- Twelve a year, each under the bending, venting and cut-off inserts of a stamping die.
- Datum: strip centre (x), lower shoe's entry end (y); slashes separate positions. The shoe ends at y 685, the entry module at 279.5.
- Finished covers, 76×27, drop through at (0,623.25) onto a ramp cut into the shoe, 82 mm wide from y 607.25 to the end.
- Vent slugs, 3 mm: (±19.5,545.75/558.75). Pilot drains: (±42.5,321.5/392.5/463.5/534.5/605.5), between the die's holes at x ±43 and the shoe's at x ±41.
- M8 from above: (±104,294/668), (±100,353/402/453/537/610), (0,294); one at (0,661) finds no shoe beneath.
- From below: M5 (±22,339.25/374.75/410.25), (0,473.5/583.5), heads above the shoe's face; M4 (0,604.25/642.25), with room for heads below.
- Passing: 10 mm dowels (±100,374/590); 20 mm pins (±100,320/485/642); 10 mm heads of sprung pins (±9,410.25), (±52,289/661) and (±52,321.5–641 every 35.5).
- Load: 17.5 kN from stripper springs, 5.4 kN from cutting.

The plate seats the inserts and bridges the ramp where the shoe is cut away. It is D2, 250 × 399.5 × 20 mm: milled, drilled, hardened and ground.

- **Cover opening:** 79.1 × 30.6 mm, so a cover has about 1.5 mm or more a side to drop through.
- **Bridge:** behind the opening a bar 41 mm wide spans the 82 mm ramp. The M8 screw at y 661 has only the ramp under it, so its thread is in this plate, cut before hardening.
- **Cut-off screws:** plain 4.5 mm holes, with the M4 heads left below the plate. An 8 mm counterbore would break 0.3 mm into the cover opening.
- **Other insert screws:** M5 heads sink into counterbores 5.5 mm deep, so the plate lies flat on the shoe.
- **Dowels:** 10.5 mm holes, since die plate and shoe locate each other.
- **Moving parts:** 22 mm holes clear the 20 mm pins. The 26 holes for the sprung pins' heads are 11 mm, which leaves 0.5 mm a side. The dowel holes let the plate lie 0.25 mm off centre; that would take up all the room in 10.5 mm holes, and a pin could stick. Here 0.25 mm is left for errors of hole position and movement in hardening. The wall to the pilot drains is 1.5 mm.

The part in CadQuery (millimetres):

```python
"""Exit die backing."""

import cadquery as cq

PITCH, FIRST_Y, PILOT_X = 35.5, 37.5, 43
COVER_L = 75
COVER_W = 27
STUB = 0.5  # the ties are cut this far outside the trimmed ends, so that no edge is cut twice
CUT_PLAY = 0.04


def row(n):
    """y of pilot row n; the covers lie between the rows, at n + 0.5."""
    return FIRST_Y + n * PITCH


def pairs(x, ys):
    return [(side * x, y) for y in ys for side in (-1, 1)]


def on(module, points):
    return [(x, y) for x, y in points if module[0] < y < module[1]]


PLATE_W = 250
EDGE = 1
SEAM_Y, SEAM_GAP = 280, 1  # the plates' ends are left as hardened, and each stripper moves on its own
EXIT_SIDE = (SEAM_Y + SEAM_GAP / 2, 680)
DIE_BACK_T = 20
SCREW = {4: (0.7, 4.5, 8, 5), 5: (0.8, 5.5, 9.5, 5.5), 6: (1, 6.6, 11, 7), 8: (1.25, 9, 14, 9), 12: (1.75, 13.5, 20, 13)}
SIDE_X, CORNER_X = 100, 104
SUB_GUIDES = pairs(SIDE_X, (45, 320, 485, 642)) + [(-SIDE_X, 239), (SIDE_X, 219)]
PIN_ROOM = 22
CORNER_SCREWS = pairs(CORNER_X, (18, 266, 294, 668))
SIDE_SCREWS = CORNER_SCREWS + pairs(SIDE_X, (78, 143, 353, 402, 453, 537, 610)) + [(-SIDE_X, 207), (SIDE_X, 190)]
DIE_SCREWS = SIDE_SCREWS + [(0, y) for y in (18, 125, 266, 294)]
BRIDGE_SCREWS = [(0, 661)]  # over the part ramp; its thread is in the die backing
DOWEL_D, DOWELS = 10, pairs(SIDE_X, (99, 374, 590)) + [(-SIDE_X, 184), (SIDE_X, 169)]
TRIM_AT, CUT_OFF_AT, VENT_AT = (0, row(1)), (0, row(16.5)), (0, row(14.5))
VENT_PATTERN = pairs(19.5, (-6.5, 6.5))
VENTS = [(x, VENT_AT[1] + y) for x, y in VENT_PATTERN]
PILOTS = pairs(PILOT_X, [row(n) for n in (1, 2, 4, 6, 8, 10, 12, 14, 16)])
FLAT_STATIONS = [(0, row(4.5)), (0, row(5.5))]
PREBEND_AT, IDLE_AT, BEND_AT, VENT_INSERT_AT = (0, row(8.5)), (0, row(9.5)), (0, row(10.5)), (0, 528.5)
INSERT_TAPS, TRIM_TAPS, VENT_TAPS = pairs(22, [0]), [(0, -12), (0, 12)], [(0, -55), (0, 55)]
INSERT_SCREWS = [(x, at[1] + y) for places, taps in ((FLAT_STATIONS + [PREBEND_AT, IDLE_AT, BEND_AT], INSERT_TAPS),
                                                     ([TRIM_AT], TRIM_TAPS), ([VENT_INSERT_AT], VENT_TAPS))
                 for at in places for x, y in taps]
CUT_OFF_TAPS = [(0, -19), (0, 19)]
CUT_OFF_SCREWS = [(x, CUT_OFF_AT[1] + y) for x, y in CUT_OFF_TAPS]
PART_HOLE = (COVER_L + 2 * (STUB + CUT_PLAY), COVER_W + 0.6)
SLUG_D, SLUG_ROOM = 5, 1.5
PILOT_DROPS = pairs(PILOT_X - 0.5, [y for _, y in PILOTS[::2]])
LIFTERS = pairs(52, [24, 55, 78, 106, 148, *map(row, range(4, 7)), 289, *map(row, range(8, 18)), 661])
LIFTER_ROOM = 11  # the 10 mm heads stay free when the plate lies 0.25 off centre on its dowels
EJECTORS = pairs(9, [BEND_AT[1]])
SPRUNG = LIFTERS + EJECTORS


def slab(width, ends, t):
    """A plate with all its edges chamfered."""
    return (
        cq.Workplane("XY")
        .box(width, ends[1] - ends[0], t, centered=(True, True, False))
        .translate((0, sum(ends) / 2, 0))
        .edges("#Z").chamfer(EDGE)
        .pushPoints(pairs(width / 2, ends)).polygon(4, 2 * EDGE).cutBlind(t)
    )


module = EXIT_SIDE

t = DIE_BACK_T
_, insert_clear, insert_sink_d, insert_sink = SCREW[5]

slug_window = (
    cq.Workplane("XY", origin=(*CUT_OFF_AT, 0))
    .rect(PART_HOLE[0] + 2 * SLUG_ROOM, PART_HOLE[1] + 2 * SLUG_ROOM)
    .extrude(t)
    .edges("|Z").fillet(1)
)

result = (
    slab(PLATE_W, module, t)
    .cut(slug_window)
    .pushPoints(on(module, SUB_GUIDES)).circle(PIN_ROOM / 2).cutBlind(t)
    .pushPoints(on(module, DOWELS)).circle((DOWEL_D + 0.5) / 2).cutBlind(t)
    .pushPoints(on(module, DIE_SCREWS)).circle(SCREW[8][1] / 2).cutBlind(t)
    .pushPoints(on(module, SPRUNG)).circle(LIFTER_ROOM / 2).cutBlind(t)
    .pushPoints(on(module, VENTS + PILOT_DROPS)).circle(SLUG_D / 2).cutBlind(t)
    .pushPoints(on(module, BRIDGE_SCREWS)).circle(8 / 2).cutBlind(t)
    .pushPoints(on(module, CUT_OFF_SCREWS)).circle(SCREW[4][1] / 2).cutBlind(t)
    .pushPoints(on(module, INSERT_SCREWS)).circle(insert_clear / 2).cutBlind(t)
    .pushPoints(on(module, INSERT_SCREWS)).circle(insert_sink_d / 2).cutBlind(insert_sink)
)
```
